Design the upper casing of an oil diffusion pump that must take in 1,300 l/s of air. The gas enters round a 108 mm cold cap on the pump's axis; the cap's arm and clamp hide another 6 cm² or so.

Depths are from the inlet sealing face. The inlet flange has a 200 mm bore and, from below, a 202.4 mm socket whose floor is at 11 mm. The lower casing, 184 mm outside and 180 mm inside, ends at 145 mm. Nearly five turns of 6.35 mm copper cooling tube are brazed round the outside. A copper lug, 10 mm thick, is brazed to the inside from 15 to 83 mm.

There is vacuum and oil vapour inside and 1 bar of air outside, and the pump, up to 25 kg, hangs from this piece. We make 300 pumps a year and own no drawing press.

The inlet area sets the bore. At 198 mm the ring round the cap is π x (99² - 54²) = 216 cm², or about 210 after the arm and clamp. Air strikes an opening at 11.6 l/s per cm²; if 0.6 of it is captured, which is an assumption, that gives 1,460 l/s.

The lower casing is narrower, so the foot turns inward to a 180 mm hole. Spinning needs no press and forms wall and step in one piece of 2 mm 304, with no lengthwise seam to leak.

The inside corner has a 6 mm radius, three thicknesses, as spinning asks. It leaves 3 mm of flat ring, enough to cover the 2 mm edge of the lower casing.

The wall is straight and unpierced, so coil and lug lie close against it. Under air pressure an endless tube would buckle only at 2.2 x 193,000 x (2 / 202)³ = 0.41 MPa, four times the load.

The model, in build123d:

```python
"""Upper shell. Its foot stands on z = 0, 145 mm below the inlet sealing face, and z runs up toward the inlet."""

from build123d import *

HEIGHT = 470
WALL = 2
UPPER_R, LOWER_R = 101, 92
BORE_R = LOWER_R - WALL
SHOULDER_Z = 325
SPIN_R = 3  # corner radius of a spun piece, in thicknesses
INLET = dict(d=279.4, t=19, bore=200, tube=2 * UPPER_R, socket=8, circle=241.3, holes=8, hole=20.6, groove=(208.3, 4.6, 2.7), ring=(209.14, 3.53))
UPPER_SHELL = [(BORE_R, WALL), (UPPER_R - WALL, WALL), (UPPER_R - WALL, HEIGHT - INLET["t"] + INLET["socket"] - SHOULDER_Z)]
profile = UPPER_SHELL
wall = WALL

with BuildPart() as part:
    with BuildSketch(Plane.XZ):
        with BuildLine():
            FilletPolyline(*profile, radius=SPIN_R * wall)
            offset(amount=wall, side=Side.RIGHT if profile[-1][1] > profile[0][1] else Side.LEFT)
        make_face()
    revolve()

result = part.part
```
